Outer half of a 45 mm mecanum wheel on a desktop robot. It carries the outer ends of nine free rollers.

Datum: wheel axis; z outward from the wheel's inner face; mm.

- Rollers: every 40° from 0°, centres at radius 18.2, z 11.6. Axes lie at 45°, outer ends leaning toward rising angle. Barrels are 18 long, 8.6 across the middle, 6.6 at the ends.
- Roller pins: 2 diameter, held by the inner rim, tips 11.2 beyond the roller's middle.
- Inner rim: meets at z 9.4 on a hub of radius 13.2. It has 3.2 holes, 2.4 deep, at radius 10.2, ±120°, and M2 screws at radius 10, at 60°, 180° and 300°, reaching z 14.4.
- M3 axle bolt with a 7 mm washer seated at z 11.
- Nothing beyond z 22, where the robot's side lies.
- Wheel load 4 N; the tyres are soft.
- 100 a year.

Nine skewed beds decide this shape. Each is the roller's barrel enlarged by 0.4 mm and open outward, so it notches the rim into teeth. The teeth end at radius 21.7, which leaves 0.8 mm to the floor for the soft tyres to give.

The pin sockets are 2.3 mm for 2 mm pins. The inner rim fixes each pin, so the play here takes up the scatter between two separate prints. The sockets end blind, so a pin can't work out through the face. Lugs 4.6 mm across give them material under the teeth.

Two tapered pegs centre and clock the rims, and the M2 screws cut their threads in 1.6 mm pilots. A dish sinks the bolt head, with a flat 7.4 mm across for the washer. A short slot is cut beside it.

The rim is filament printed in PLA, face down, with supports in the dish.

CAD program (build123d, mm):

```python
"""Outer rim A."""

import functools
from build123d import *

FIT = 0.1  # seats, a side
LEAD_IN = 0.4
LONG_SCREW = 8
PILOT_D = 1.6
PIN_FREE = 2.3
PIN_LEAD = 0.3
WHEEL_R = 22.5
WHEEL_W = 22
ROLLERS, ROLLER_SKEW, ROLLER_L = 9, 45, 18
ROLLER_CIRCLE, ROLLER_Z = 18.2, 11.6
ROLLER_R, ROLLER_END_R = WHEEL_R - ROLLER_CIRCLE, 3.3
ROLLER_GAP = 0.4
ROLLER_PIN_TIP = 11.2
RING_R, TOOTH_R, TOOTH_FLARE, TOOTH_DEPTH = 19, 21.7, 2.4, 4.6
DISH_R, DISH_LIP, DISH_FLOOR_R, DISH_STEP, DISH_Z = 16.3, 1, 3.7, 0.8, 11
HUB_R = 13.2
HUB_SPLIT = 9.4
ROLLER_LUG_D = 4.6
RIM_SCREWS, RIM_SCREW_R, RIM_SCREW_Z = 3, 10, 6.4
MARK_R0, MARK_R1, MARK_W = 4.4, 7.2, 1.4
RIM_PEG_R, RIM_PEG_H = 10.2, 2
BOLT_HOLE = 3.4
PEG_D = 3
UP = (Align.CENTER, Align.CENTER, Align.MIN)
DOWN = (Align.CENTER, Align.CENTER, Align.MAX)
SIDES = (-1, 1)


def block(x0, x1, y0, y1, z0, z1):
    """A box between six faces."""
    return Solid.make_box(abs(x1 - x0), abs(y1 - y0), abs(z1 - z0), Plane((min(x0, x1), min(y0, y1), min(z0, z1))))


def outline(plane, points):
    with BuildSketch(plane) as sketch:
        with BuildLine():
            Polyline(*points, close=True)
        make_face()
    return sketch.sketch


def lead_in(diameter, z, way, size=PIN_LEAD):
    """The countersink of a hole whose mouth lies at z, and which runs on upward (1) or downward (-1)."""
    return Solid.make_cone(diameter / 2 + size, diameter / 2 - size, 2 * size, Plane((0, 0, z), z_dir=(0, 0, way)))


def roller_place(k, hand=1):
    """Roller k in its wheel; its own z runs along its pin, toward the outer rim."""
    return Rot(0, 0, k * 360 / ROLLERS) * Location((ROLLER_CIRCLE, 0, ROLLER_Z), (-hand * ROLLER_SKEW, 0, 0))


@functools.cache
def barrel(more=0):
    """A roller's outside; its crown lies on the wheel's circle."""
    half = ROLLER_L / 2 + more
    with BuildPart() as part:
        with BuildSketch(Plane.XZ):
            with BuildLine():
                ThreePointArc((ROLLER_END_R + more, -half), (ROLLER_R + more, 0), (ROLLER_END_R + more, half))
                Polyline((ROLLER_END_R + more, half), (0, half), (0, -half), (ROLLER_END_R + more, -half))
            make_face()
        revolve(axis=Axis.Z)
    return part.part


@functools.cache
def roller_bed():
    """A roller's room in the rims, open outward, which notches them into teeth."""
    with BuildPart() as part:
        add(barrel(ROLLER_GAP))
        Box(2 * ROLLER_R, 2 * (ROLLER_END_R + ROLLER_GAP - FIT), ROLLER_L + 2 * ROLLER_GAP, align=(Align.MIN, Align.CENTER, Align.CENTER))
    return part.part


def rim_screws(z):
    return [Rot(0, 0, (k + 0.5) * 360 / RIM_SCREWS) * Pos(RIM_SCREW_R, 0, z) for k in range(RIM_SCREWS)]


def rim_pegs():
    return [Rot(0, 0, s * 360 / RIM_SCREWS) * Pos(RIM_PEG_R, 0, HUB_SPLIT) for s in SIDES]


@functools.cache
def make_outer_rim_a():
    top, tooth, bed_end, taper = WHEEL_W, WHEEL_W - TOOTH_DEPTH, ROLLER_L / 2 + ROLLER_GAP, PIN_LEAD + FIT
    face = [(TOOTH_R, top - TOOTH_FLARE), (RING_R, top - LEAD_IN), (RING_R - LEAD_IN, top), (DISH_R + LEAD_IN, top), (DISH_R - LEAD_IN, top - DISH_LIP),
            (DISH_FLOOR_R, DISH_Z + DISH_STEP), (DISH_FLOOR_R, DISH_Z), (BOLT_HOLE / 2, DISH_Z)]
    rollers = [roller_place(k) for k in range(ROLLERS)]
    with BuildPart() as lugs:  # they round each tooth's underside about its pin
        with Locations(*[place * Pos(0, 0, bed_end - FIT) for place in rollers]):
            Cylinder(ROLLER_LUG_D / 2, ROLLER_LUG_D, align=UP)
        Cylinder(TOOTH_R - LEAD_IN - FIT, tooth + LEAD_IN, align=UP, mode=Mode.INTERSECT)
    with BuildPart() as part:
        revolve(outline(Plane.XZ, [(BOLT_HOLE / 2, HUB_SPLIT), (HUB_R, HUB_SPLIT), (HUB_R, tooth - 2), (HUB_R + 2, tooth), (TOOTH_R - LEAD_IN, tooth), (TOOTH_R, tooth + LEAD_IN), *face]), Axis.Z)
        add(lugs.part)
        with Locations(*rollers):
            add(roller_bed(), mode=Mode.SUBTRACT)
            # the inner rim holds each pin; its tip has room here for the scatter of both prints
            Cylinder(PIN_FREE / 2, ROLLER_PIN_TIP - PIN_LEAD, align=UP, mode=Mode.SUBTRACT)
            add([lead_in(PIN_FREE, bed_end, 1), lead_in(PIN_FREE - taper, ROLLER_PIN_TIP - PIN_LEAD, 1, taper / 2)], mode=Mode.SUBTRACT)
        add(block(MARK_R0, MARK_R1, -MARK_W / 2, MARK_W / 2, 0, top), mode=Mode.SUBTRACT)  # slot in the dish
        with Locations(*rim_pegs()):  # they centre and clock the two rims
            Cone(PEG_D / 2 - 2 * FIT, PEG_D / 2, RIM_PEG_H, align=DOWN)
        with Locations(*rim_screws(HUB_SPLIT)):
            Cylinder(PILOT_D / 2, RIM_SCREW_Z + LONG_SCREW + 0.8 - HUB_SPLIT, align=UP, mode=Mode.SUBTRACT)
    return part.part


result = make_outer_rim_a()
```
